Heights count from the roller axes of a driven roller table, depths from the rear face of its rear beam.

- The part closes a chain guard from below, along a table 1,920 mm long.
- The beam's rear face reaches from 70 mm below the axes to 30 mm above. Bearing housings on it reach 34 mm below.
- The chains' lowest point is 51 mm below the axes. They run side by side, 31 to 81 mm behind the beam. Each has 140 pitches of 19.05 mm, on sprockets 1,200 mm apart, and no tensioner; only its upper run is held up.
- A sheet cover hangs down behind the chains. Its inner face is 88 mm deep and its lower edge 84 mm below the axes. It must lift straight off for service while this part stays.
- Load: its own weight, chain oil and dirt.
- 60 a year.

One bend and a flat bar do the job: an angle of 2 mm S235, laser cut and folded, as long as the table, with a wear bar welded on its floor.

The upright leg is 36 mm high and lies against the beam's rear face. It overlaps the beam by 22 mm, which is room for the weld, and ends 14 mm below the bearing housings, so those can still be unbolted.

The floor lies level with the cover's lower edge. That puts it 31 mm below the chain, which is too little for a worn one. The lower run sags that far with 8 × 31² / (3 × 1,200) = 2.1 mm of slack, or 0.08% of the chain's 2,667 mm, and would then drag on the bare 2 mm sheet. So the chains have a wear bar to slide on, 26 mm below them: flat steel 50 × 5 mm, 1,900 mm long, welded on top from 31 to 81 mm behind the beam, with both ends bevelled so that no link catches.

The chain that leads on to the next table sags most over the plate that closes the gap between the tables, at the same height as this floor. That plate's designer is asked for the same bar, 456 mm long.

The floor reaches 86 mm out from the beam, 2 mm short of the cover. The gap lets the cover lift off without scraping and is far too narrow for a finger. There are no holes, because the part is welded on and never comes off.

CAD program (build123d, mm):

```python
"""Guard floor. x = 0 is the table's middle, y = 0 its centre line and z = 0 the ground; the roller axes lie at z = 530, the beam's rear face at y = 650."""

from build123d import *

TABLE_L = 1920
TABLE_W = 1300
GUARD_YS = (612, 645, 740)
GUARD_ZS = (446, 590)
GUARD_T = 2
GUARD_PLAY, GUARD_LAP = 2, 36  # between a guard and its fixed parts; the height of its floor's upright leg
PANEL_BEND = 2.5
WEAR_BAR_L, WEAR_BAR_T, WEAR_BAR_YS = 1900, 5, (681, 731)  # under both chains, which slide on it as they wear
WEAR_BEVEL = (10, 4)  # along the bar and down, at each end
UP, DOWN, LEFT, RIGHT, FRONT, REAR = (Vector(v) for v in ((0, 0, 1), (0, 0, -1), (-1, 0, 0), (1, 0, 0), (0, -1, 0), (0, 1, 0)))
ACROSS = {"X": Plane.YZ, "Y": Plane.ZX, "Z": Plane.XY}  # a section's first size lies along the next axis


def outline(points, r=0):
    with BuildSketch() as section:
        with BuildLine():
            FilletPolyline(*points, radius=r, close=True) if r else Polyline(*points, close=True)
        make_face()
    return section.sketch


def run(section, axis, start, end, at=(0, 0), mode=Mode.ADD):
    """Extrudes a section along an axis, from start to end."""
    plane = ACROSS[axis]
    extrude(plane.offset(start) * Pos(*at) * section, end - start, dir=plane.z_dir, mode=mode)


def folded(points, t, r):
    """Section of a sheet that is bent along the points of one face; the metal lies to their left, r is the inside radius."""
    points = [Vector(p) for p in points]
    ways = [(b - a).normalized() for a, b in zip(points, points[1:])]
    lefts = [UP.cross(w) for w in ways]
    other = [p + (a + b) * (t / (1 + a.dot(b))) for p, a, b in zip(points, lefts[:1] + lefts, lefts + lefts[-1:])]
    with BuildSketch() as section:
        add(outline(points + other[::-1]))
        for k in range(1, len(points) - 1):
            inner, outer = (other[k], points[k]) if ways[k - 1].cross(ways[k]).Z > 0 else (points[k], other[k])
            for corner, radius in ((inner, r), (outer, r + t)):
                fillet(section.vertices().sort_by_distance(corner)[0], radius)
    return section.sketch


GUARD_INSIDE = GUARD_YS[2] - GUARD_T - GUARD_PLAY
y = TABLE_W / 2
top = GUARD_ZS[0] + GUARD_LAP
x0 = -TABLE_L / 2
x1 = TABLE_L / 2
bar_end, bar_foot = WEAR_BAR_L / 2, GUARD_ZS[0] + GUARD_T
bar_top = bar_foot + WEAR_BAR_T
along, down = WEAR_BEVEL

with BuildPart() as floor:
    run(folded([(y, top), (y, GUARD_ZS[0]), (GUARD_INSIDE, GUARD_ZS[0])], GUARD_T, PANEL_BEND), "X", x0, x1)
    # the wear bar, as (z, x)
    run(outline([(bar_foot, -bar_end), (bar_top - down, -bar_end), (bar_top, along - bar_end),
                 (bar_top, bar_end - along), (bar_top - down, bar_end), (bar_foot, bar_end)]), "Y", *WEAR_BAR_YS)

result = floor.part
```
